- Holds the emergency stop button at the tail of a demolition machine, where a bystander can hit it but rubble and walls can't.
- Datum: the turning axis at ground level; x forward, z up. The tail faces -x.
- The tail's outer face is at x = -755. It has a window 100 mm wide, centred on y = 0.
- The hood behind it is cut out 110 mm wide, up to z = 972.
- Below is a shelf, top face at z = 903, on which this piece stands and is fixed.
- Button: centre at z = 937, head 40 mm in diameter, standing 39 mm out from its panel. It has a standard 22 mm panel fixing, with contacts behind the panel.
- It is struck with a gloved fist.
- Wet dust.
- 150 machines a year, one each.

The button has to be sunk but easy to hit. I put its panel at x = -700. The head then ends at x = -739, 16 mm inside the tail's face, so a wall meets the tail first.

The piece is a channel of 2 mm S235, laser cut and folded twice. A flat panel alone would hold the button, but the sides brace it on the shelf against a blow.

Inside it is 100 mm wide, like the window, which leaves 30 mm beside the head for a glove. Outside it is 104 mm and passes the hood's cut-out with 3 mm a side. The sides are 30 mm deep.

It stands 65 mm high, from the shelf to z = 968, 4 mm under the edge of the hood's opening. The hole is 22.3 mm, the standard size for the fixing.

The part in build123d (millimetres):

```python
"""Stop pocket."""

import math
from build123d import *

SKIN_T = 2
GRILLE_TOP = 903
STOP_AT, STOP_WINDOW = (-700, 0, 937), 50
CUT = Mode.SUBTRACT


def polar(start, length, angle):
    return start[0] + length * math.cos(math.radians(angle)), start[1] + length * math.sin(math.radians(angle))


def heading(a, b):
    return math.degrees(math.atan2(b[1] - a[1], b[0] - a[0]))


def closed(turns):
    """A face through turns, each one point or the three points of an arc, with straight lines between them."""
    with BuildSketch() as face:
        with BuildLine():
            for turn, following in zip(turns, turns[1:] + turns[:1]):
                if len(turn) == 3:
                    ThreePointArc(*turn)
                if math.dist(turn[-1], following[0]) > 1e-5:
                    Line(turn[-1], following[0])
        make_face()
    only = face.sketch.face()
    return only if only.normal_at().Z > 0 else -only


def outline(*corners):
    """A polygon whose corners (x, y) are sharp and whose corners (x, y, radius) are rounded."""
    turns = []
    for before, corner, after in zip(corners[-1:] + corners[:-1], corners, corners[1:] + corners[:1]):
        if len(corner) == 2 or not corner[2]:
            turns.append([corner[:2]])
            continue
        back, on = heading(corner, before), heading(corner, after)
        half = ((on - back + 180) % 360 - 180) / 2
        leg, depth = corner[2] / math.tan(math.radians(abs(half))), corner[2] / math.sin(math.radians(abs(half))) - corner[2]
        turns.append([polar(corner, leg, back), polar(corner, depth, back + half), polar(corner, leg, on)])
    return closed(turns)


def strip(t, radius, *line):
    """The section of folded sheet: line is one face, the metal lies to its left; radius is inside the bends, unless a corner has its own."""
    ways = [heading(a, b) for a, b in zip(line, line[1:])]
    near, far = [line[0]], [polar(line[0], t, ways[0] + 90)]
    for corner, a, b in zip(line[1:], ways, ways[1:]):
        turn, r = (b - a + 180) % 360 - 180, corner[2] if len(corner) > 2 else radius
        near.append((*corner[:2], r + t * (turn > 0)))
        far.append((*polar(corner, t / math.cos(math.radians(turn / 2)), a + turn / 2 + 90), r + t * (turn < 0)))
    return outline(*near, line[-1], polar(line[-1], t, ways[-1] + 90), *reversed(far))


def rounds(d, axis, start, end, points=((0, 0),), mode=Mode.ADD):
    """Round bosses along an axis; the points give the other two coordinates, in the order x, y, z."""
    k, turn = "xyz".index(axis), {"x": (0, 90, 0), "y": (90, 0, 0), "z": (0, 0, 0)}[axis]
    with Locations(*[(*p[:k], (start + end) / 2, *p[k:2]) for p in points]):
        Cylinder(d / 2, abs(end - start), rotation=turn, mode=mode)


def holes(d, axis, start, end, points=((0, 0),)):
    rounds(d, axis, start, end, points, CUT)


def along_z(face, z0, z1, mode=Mode.ADD):
    extrude(Plane.XY.offset(z0) * face, z1 - z0, dir=(0, 0, 1), mode=mode)


x = STOP_AT[0]
with BuildPart() as pocket:
    along_z(strip(SKIN_T, 2, (x - 30, STOP_WINDOW), (x, STOP_WINDOW), (x, -STOP_WINDOW), (x - 30, -STOP_WINDOW)), GRILLE_TOP, STOP_AT[2] + 31)
    holes(22.3, "x", x - 5, x + 5, [STOP_AT[1:]])  # IEC 60947-5-1 panel hole

result = pocket.part
```
